Please design the output shaft of a small servo gearmotor. It bolts to the front face of a rotating carrier and drives the customer's pulley.

Take the carrier's face as zero, forward positive. The carrier has a centring bore of 24 mm H7, 6 mm deep, and six M6 threads on a 45 mm circle, 10.8 mm deep. The pulley sits on a 20 mm h6 diameter from 11 to 47 mm and stops against a shoulder at 11 mm. It has a 6 × 6 key, which needs a seat 3.5 mm deep, and an M5 screw in the shaft's end retains it.

Peak torque is 17 N m in either direction. A side load of 500 N acts at 29 mm while the shaft turns at up to 364 rpm. Coolant may splash it. We need 3,000 a year.

The side load bends the 20 mm diameter most at its shoulder: 500 N × 18 mm over 785 mm³ is 11 MPa. Plain C45 is ample, so the shaft is turned from a sawn slug, milled, and ground only on the pulley's seat.

The hub is 59 mm across and 9 mm thick. Its counterbores are 6.2 mm deep, which sinks M6 heads just below the face and leaves 2.8 mm under them. A 12 mm screw then reaches 9.2 mm into the carrier. A spigot 5 mm long centres the hub and stays 1 mm clear of the bore's floor.

A collar of 26 mm makes the pulley's shoulder. The keyway is 32 mm long and open at the tip, so the key can slide in from the end. Its flank sees about 25 MPa at peak torque. The keyway lies in line with one screw. The M5 thread is 10 mm deep.

The model, in CadQuery:

```python
"""Output shaft. The keyway lies at +x, in line with a screw."""

import cadquery as cq

SPIGOT_PLAY = 0.02  # H7/g6
CORE = {2: 1.6, 2.5: 2.05, 3: 2.5, 4: 3.3, 5: 4.2, 6: 5.0}
CLEAR = {2: 2.4, 2.5: 2.9, 3: 3.4, 4: 4.5, 5: 5.5, 6: 6.6, 8: 9.0}
CENTRE_D, CENTRE_L = 24, 6  # centring bore
HUB_SCREW = 6
HUB_SCREWS = 6
HUB_CIRCLE = 45
HUB_D = 59
HUB_T = 9
HUB_SINK_D = 11
HUB_SINK = 6.2
COLLAR_D, COLLAR_L, SHAFT_D, SHAFT_L = 26, 2, 20, 36  # 20 h6
SHAFT_TIP = HUB_T + COLLAR_L + SHAFT_L
KEY_W = 6
KEY_DEEP = 3.5
KEY_L = 32
TIP_SCREW, TIP_THREAD, TIP_DRILL = 5, 10, 13

spigot_r = (CENTRE_D - SPIGOT_PLAY) / 2
shoulder = HUB_T + COLLAR_L

# turned piece
shaft = (
    cq.Workplane("XZ")
    .moveTo(0, 1 - CENTRE_L)
    .lineTo(spigot_r - 0.6, 1 - CENTRE_L)
    .lineTo(spigot_r, 1 - CENTRE_L + 0.6)
    .lineTo(spigot_r, 0)
    .lineTo(HUB_D / 2 - 0.3, 0)
    .lineTo(HUB_D / 2, 0.3)
    .lineTo(HUB_D / 2, HUB_T - 0.4)
    .lineTo(HUB_D / 2 - 0.4, HUB_T)
    .lineTo(COLLAR_D / 2 + 0.8, HUB_T)
    .tangentArcPoint((-0.8, 0.8))
    .lineTo(COLLAR_D / 2, shoulder - 0.5)
    .lineTo(COLLAR_D / 2 - 0.5, shoulder)
    .lineTo(SHAFT_D / 2 + 0.5, shoulder)
    .tangentArcPoint((-0.5, 0.5))
    .lineTo(SHAFT_D / 2, SHAFT_TIP - 0.5)
    .lineTo(SHAFT_D / 2 - 0.5, SHAFT_TIP)
    .lineTo(0, SHAFT_TIP)
    .close()
    .revolve(360, (0, 0, 0), (0, 1, 0))
)

# hub screws
shaft = (
    shaft.copyWorkplane(cq.Workplane("XY", origin=(0, 0, HUB_T)))
    .polarArray(HUB_CIRCLE / 2, 0, 360, HUB_SCREWS)
    .cboreHole(CLEAR[HUB_SCREW], HUB_SINK_D, HUB_SINK)
)

# blind tapped hole in the tip, with a lead-in
shaft = (
    shaft.copyWorkplane(cq.Workplane("XY", origin=(0, 0, SHAFT_TIP)))
    .cboreHole(CORE[TIP_SCREW], TIP_SCREW, TIP_THREAD, depth=TIP_DRILL)
    .faces(">Z")
    .edges(cq.selectors.RadiusNthSelector(0))
    .chamfer(0.2)
)

# keyway, open at the tip
keyway = (
    cq.Workplane("YZ", origin=(SHAFT_D / 2 - KEY_DEEP, 0, SHAFT_TIP))
    .slot2D(2 * KEY_L, KEY_W, 90)
    .extrude(KEY_DEEP)
)

result = shaft.cut(keyway)
```
